Two of these, set apart on standoffs, make one wheel of a tracked robot. They roll on the inside of a zinc link track.

Datum: the wheel's axis.
- Rolling radius 23 mm.
- A flanged ball bearing is pressed in from the outer face: 9 mm outside diameter, 10.3 mm flange. It must stay in place when the axle is pulled out.
- Three brass standoffs, 17 mm long, hold the pair on a radius of 8.5 mm with M3 screws, whose heads are 5.5 mm in diameter.
- The track's guide horns pass 11.3 mm either side of the wheel's middle.
- Worst radial load 71 N a disc.
- The pair must be easy to set in the same orientation.
- Keep it light: there are 40 in a robot.
- 20,000 a year, in dry, dusty use.

Twenty thousand identical flat parts a year justify a progressive die, so the disc is stamped from 2 mm 5052 sheet and anodised. With 17 mm standoffs the wheel is 21 mm wide, which leaves 0.8 mm to the horns on each side.

A punched bore is too rough to hold a bearing. It is reamed to 8.99 mm for a light press, with a 0.2 mm countersunk edge on the outer face to start the ring.

The screw heads clear the bearing's flange by 8.5 - 2.75 - 5.15 = 0.6 mm.

Three curved windows between 11 and 18 mm radius take out about 2 g a disc, some 80 g in a robot. They leave a 5 mm rim and three spokes in line with the screws. Their 1.2 mm corner radii suit a punch. A 3 mm index hole in one spoke lines up the two discs.

The part in build123d (millimetres):

```python
"""Wheel disc."""

from math import cos, radians, sin
from build123d import *

SHEET = 2.0  # the disc's thickness
WHEEL_D = 46.0
WHEEL_SCREW_R = 8.5
WINDOW_R0, WINDOW_R1, WINDOW_ARC, WINDOW_CORNER = 11.0, 18.0, 72, 1.2
INDEX_R, INDEX_D, DISC_HOLE = 16.5, 3.0, 3.3
BEARING_D = 9.0
HUB_BORE, HUB_EDGE = BEARING_D - 0.01, 0.2  # reamed N7 for the bearing's outer ring


def polar(r, angle, centre=(0, 0)):
    return centre[0] + r * cos(radians(angle)), centre[1] + r * sin(radians(angle))


def disc_openings(screw_r):
    """Three windows, a screw hole in each spoke, and the index hole that lines two discs up."""
    with BuildSketch() as window:
        Circle(WINDOW_R1)
        Circle(WINDOW_R0, mode=Mode.SUBTRACT)
        Polygon((0, 0), polar(2 * WINDOW_R1, -WINDOW_ARC / 2), polar(2 * WINDOW_R1, WINDOW_ARC / 2), align=None, mode=Mode.INTERSECT)
        fillet(window.vertices(), WINDOW_CORNER)
    with BuildSketch() as openings:
        with PolarLocations(0, 3, 60):
            add(window.sketch)
        with PolarLocations(screw_r, 3):
            Circle(DISC_HOLE / 2)
        with Locations((INDEX_R, 0)):
            Circle(INDEX_D / 2)
    return openings.sketch


openings = disc_openings(WHEEL_SCREW_R)
with BuildPart() as disc:
    with BuildSketch():
        Circle(WHEEL_D / 2)
        add(openings, mode=Mode.SUBTRACT)
    extrude(amount=SHEET)
    with Locations((0, 0, SHEET)):
        CounterSinkHole(HUB_BORE / 2, BEARING_D / 2 + HUB_EDGE, counter_sink_angle=90)

result = disc.part
```
